This part joins a hand-operated tool changer to a robot's flange and leads compressed air into it from a ring that stands still while the tool turns.

Datum: the flange's face, with heights toward the robot.

- Flange: 81 mm across; a 62.98 mm spigot with its shoulder at 6.5 mm, four M6 threads 10 mm deep at 0° and every 90° on a 50 mm circle, and a 6 mm dowel on that circle at 135°.
- Changer: a boss 31.46 mm across and 6 mm high. Its four M4 screws lie on a 54 mm circle, at 25° and every 90°. Its air port is 33.5 mm from the axis, at 160°; an O-ring round it, in the changer's top, seals against this part.
- Air ring: plastic, 73.5 mm bore, from −6.3 to 6.3 mm. It has a 4 mm wide gallery at mid-height and O-rings at ±4.1 mm. It needs a running surface and an end stop.
- Load: 7 kg, at up to 180°/s; air at 6 bar.
- 800 a year.

The part is a round plate with a running barrel, so it is turned from 6061 bar, then drilled. Anodising gives the O-rings a hard track.

The barrel is 73.35 mm across, 0.15 mm under the ring's bore. A 1.5 mm ledge at −6.5 mm and the flange's shoulder keep the ring between them with 0.2 mm at each end. That makes the plate 8 mm thick. A tapered lead-in at the top lets the O-rings slide on unhurt as far as the air's cross hole. The lower one must pass over that hole, where a sharp edge could cut it, so the edge is rounded by 0.2 mm before the part is anodised.

A 63.04 mm recess centres the part on the spigot, and a 31.5 mm bore takes the changer's boss. The M6 screws are countersunk, because the changer lies flat over them. The M4 threads go right through.

The air enters by a 4 mm cross hole at −1 mm, which opens into the gallery between the O-rings. It meets a 4 mm hole down to the changer's port. The cross hole ends 32.7 mm from the axis, so about 1.2 mm of wall stays between it and the spigot's recess.

The part in FreeCAD (millimetres):

```python
"""Tool adapter."""

from math import cos, radians, sin

import FreeCAD as App
import Part
from FreeCAD import Vector

TOOL_TURN = -20
EDGE = 0.5  # lead-in chamfer
FIT = 0.04
CLEAR = {2.5: 2.9, 3: 3.4, 4: 4.5, 5: 5.5, 6: 6.6, 8: 9}
SUNK = 2.24  # ISO 10642 head, in diameters
FLANGE_D = 81
ISO_SPIGOT_D = 63
ISO_RECESS_D = 31.5
ISO_PCD = 50
ISO_DOWEL_D = 6
ISO_DOWEL_ANGLE = 135
ADAPTER_T, ADAPTER_LIP = 8, 6
SWIVEL_BORE = 73.5
SWIVEL_PLAY = 0.15
SWIVEL_LEDGE = 1.5
SWIVEL_LEAD_IN = 1
AIR_WAY = 4
AIR_WAY_R = 33.5
AIR_WAY_Z = -1
AIR_WAY_END = 32.7
AIR_WAY_ROUND = 0.2  # at its mouth, which the lower O-ring must pass
AIR_WAY_ANGLE = 180 + TOOL_TURN
CHANGER_SCREW_R = 27


def polar(radius, angle, z=0):
    return Vector(radius * cos(radians(angle)), radius * sin(radians(angle)), z)


def ring_of(radius, count, start=0, z=0):
    return [polar(radius, start + 360 * k / count, z) for k in range(count)]


def countersink(point, size, depth):
    """A screw hole going up from its head at that point."""
    shaft, head = CLEAR[size] / 2, SUNK * size / 2
    hole = Part.makeCylinder(shaft, depth, point)
    return hole.fuse(Part.makeCone(head, shaft, head - shaft, point))


def adapter_section():
    """The swivel's ring runs on its barrel, between its ledge and the tool flange."""
    track = (SWIVEL_BORE - SWIVEL_PLAY) / 2
    flange = FLANGE_D / 2
    recess = ISO_RECESS_D / 2
    spigot = (ISO_SPIGOT_D + FIT) / 2
    ledge = SWIVEL_LEDGE - ADAPTER_T
    points = [
        (recess + EDGE, -ADAPTER_T),
        (flange - EDGE, -ADAPTER_T),
        (flange, -ADAPTER_T + EDGE),
        (flange, ledge - EDGE),
        (flange - EDGE, ledge),
        (track, ledge),
        (track, ADAPTER_LIP - SWIVEL_LEAD_IN),
        (track - 0.4, ADAPTER_LIP),
        (spigot + EDGE, ADAPTER_LIP),
        (spigot, ADAPTER_LIP - EDGE),
        (spigot, 0),
        (recess + EDGE, 0),
        (recess, -EDGE),
        (recess, -ADAPTER_T + EDGE),
    ]
    return Part.Face(Part.makePolygon([Vector(r, 0, z) for r, z in points + points[:1]]))


adapter = adapter_section().revolve(Vector(0, 0, 0), Vector(0, 0, 1), 360)

for point in ring_of(ISO_PCD / 2, 4, z=-ADAPTER_T):
    adapter = adapter.cut(countersink(point, 6, ADAPTER_T))

dowel = polar(ISO_PCD / 2, ISO_DOWEL_ANGLE, -ADAPTER_T)
adapter = adapter.cut(Part.makeCylinder(ISO_DOWEL_D / 2, ADAPTER_T, dowel))

for point in ring_of(CHANGER_SCREW_R, 4, 45 + TOOL_TURN, -ADAPTER_T):
    adapter = adapter.cut(Part.makeCylinder(4 / 2, ADAPTER_T, point))

air_way = Part.makeCylinder(AIR_WAY / 2, SWIVEL_BORE / 2 - AIR_WAY_END)
air_way.Placement = App.Placement(
    polar(SWIVEL_BORE / 2, AIR_WAY_ANGLE, AIR_WAY_Z),
    App.Rotation(Vector(0, 0, 1), AIR_WAY_ANGLE) * App.Rotation(Vector(0, 1, 0), -90),
)
adapter = adapter.cut(air_way)

# so far only the mouth's edge is neither straight nor a circle
mouth = [e for e in adapter.Edges if isinstance(e.Curve, Part.BSplineCurve)]
adapter = adapter.makeFillet(AIR_WAY_ROUND, mouth)

air_outlet = polar(AIR_WAY_R, AIR_WAY_ANGLE, AIR_WAY_Z - ADAPTER_T)
adapter = adapter.cut(Part.makeCylinder(AIR_WAY / 2, ADAPTER_T, air_outlet))

result = adapter
Part.show(result)
```
